- The part covers the satellite receiver and compass on top of a drone's lid, and must let radio signals through.
- Datum: the lid's flat crown and its centreline.
- Receiver: 32 mm across and 11 mm high, with a 20 x 20 x 4 mm antenna on top. It is glued to a 1 mm rubber gasket, which also seals the cover and is squeezed to 0.8 mm under its edge. A notch in the receiver's rim lies at 180°.
- Lid: 2 mm thick, with three 3.4 mm holes at 20 mm radius (60° and 300°) and 17 mm radius (180°). Stainless steel tapping screws 2.9 x 9.5 come up through them; plain steel would disturb the compass. A peg lets the lid itself go onto the drone one way only.
- The compass heading must be right every time.
- A 3 mm cable leaves sideways at 0°, in a grommet for a 5 mm hole.
- Outdoors, to -50 °C, with snow. Yearly need: 100.

Nylon is transparent to radio and tough enough for tapping screws, so the cap is printed in PA12 and painted. The room inside widens from 45 mm at the mouth to 62 mm. A rigid mould core could not leave it, but printing has no such limit.

The cap is 66 mm across and 21 mm high, which leaves nearly 4 mm above the antenna. Its walls are about 2 mm thick, but only 1.65 mm where it flares out from its lower edge. Three 7 mm posts stand over the lid's holes. Each has a 2.3 mm pilot 10 mm deep, and a screw enters it by about 6.7 mm, tip included, after passing lid and gasket. No screw shows outside.

The post at 17 mm radius enters the receiver's notch. Because it is off the others' circle, cap and receiver go on one way only, which fixes the heading. The cable hole is 11 mm up the side.

CAD program (CadQuery, mm):

```python
"""Cap. Its origin is the middle of its open lower end, 0.8 above the lid's crown."""

import math
import cadquery as cq

PILOT, POST_D = 2.3, 7  # hole and printed post for a tapping screw
CAP = [(50, 0), (66, 7), (66, 15), (52, 21)]
CAP_ROOM = [(45, 0), (62, 7.5), (62, 14), (50, 19)]
CAP_POSTS = [(20, 60), (17, 180), (20, 300)]  # radius, bearing: the odd post clocks the cap and the receiver
CAP_CABLE_Z = 11
CAP_PORT = 5


def polar(r, angle):
    return r * math.cos(math.radians(angle)), r * math.sin(math.radians(angle))


def section(outside):
    """The half section of a turned piece, from its outer outline."""
    points = [(d / 2, z) for d, z in outside]
    points += [(0, outside[-1][1]), (0, outside[0][1])]
    return cq.Workplane("XZ").polyline(points).close()


def cap_screws():
    return [polar(*post) for post in CAP_POSTS]


room = section(CAP_ROOM).revolve(360, (0, 0, 0), (0, 1, 0))
posts = cq.Workplane("XY").pushPoints(cap_screws()).circle(POST_D / 2).extrude(CAP_ROOM[-1][1] + 0.5)
pilots = cq.Workplane("XY").pushPoints(cap_screws()).circle(PILOT / 2).extrude(10)
port = cq.Workplane("YZ", origin=(35, 0, CAP_CABLE_Z)).circle(CAP_PORT / 2).extrude(-8)

cap = (
    section(CAP)
    .revolve(360, (0, 0, 0), (0, 1, 0))
    .edges("%CIRCLE and (not <Z)")
    .fillet(3)
    .cut(room)
    .union(posts)
    .cut(pilots)
    .cut(port)
)

result = cap
```
